The front wheel of a rubber track turns on a fixed M20 bolt in a steel fork. Two of these parts, one from each side, fill the space between bolt and bearings.

- The wheel is 110 mm wide, with a 6005 bearing (25 x 47 x 12 mm) flush in each face and a 38 mm hole between.
- The bearing's inner ring is 32 mm outside; the seal beyond it must not be touched.
- The fork's legs are 119 mm apart inside and may be drawn in by up to 0.5 mm each.
- The nut is tightened to 150 N m. None of that force may pass through the balls.
- Wheel, bearings and these parts must go into the fork as one unit.
- Mud and water; 1,200 a year.

Each spacer is a flanged sleeve pressed into one bearing. The two meet at the wheel's middle, so the bolt's force runs from leg to leg through them and past the balls. Pressed in, they also hold the unit together.

At 59.2 mm long each, the pair leaves 0.3 mm at either leg. The wheel slides in, and the nut closes the gap. The bearing seat is 25.01 mm, the stem behind it 24.8 mm so that only the seat presses. The flange is 31 mm, just inside the ring's 32.

The bore is 20.25 mm for the M20 bolt, which leaves a thin stem. The nut pulls with about 150 / (0.2 x 0.020) = 37.5 kN. On 161 mm2 that is 233 MPa, and about 380 MPa on the bevelled end faces, which may bed in slightly. S235 would be at its yield all along the stem, so the part is turned from C45 bar.

CAD program (CadQuery, mm):

```python
"""Idler spacer."""

import cadquery as cq

WHEEL_W = 110
BEAM_T = 5
SPACER_D, SPACER_BORE, SPACER_SEAT, SPACER_STEM, SPACER_PLAY = 31, 20.25, 25.01, 24.8, 0.3
FORK_W = 129
B6005 = (25, 47, 12, 32)

SLEEVE_EDGE = 0.3
IDLER_SPACER_L = FORK_W / 2 - BEAM_T - SPACER_PLAY
SPACER_LEAD = 0.6


def spacer_outline(length):
    """(r, z) from the wheel's middle: stem, bearing seat and flange."""
    e, shoulder, seat = SLEEVE_EDGE, WHEEL_W / 2, WHEEL_W / 2 - B6005[2] - 1
    stem, fit, flange = SPACER_STEM / 2, SPACER_SEAT / 2, SPACER_D / 2
    return [(stem - e, 0), (stem, e), (stem, seat - 1), (fit, seat), (fit, shoulder), (flange, shoulder), (flange, length - e), (flange - e, length)]


def bored(d, length, edge=0.8):
    """(r, z) of a bore with lead-ins, from its top to z = 0."""
    return [(d / 2 + edge, length), (d / 2, length - edge), (d / 2, edge), (d / 2 + edge, 0)]


length = IDLER_SPACER_L

result = (
    cq.Workplane("XZ")
    .polyline(spacer_outline(length) + bored(SPACER_BORE, length, SPACER_LEAD))
    .close()
    .revolve(360, (0, 0), (0, 1))
)
```
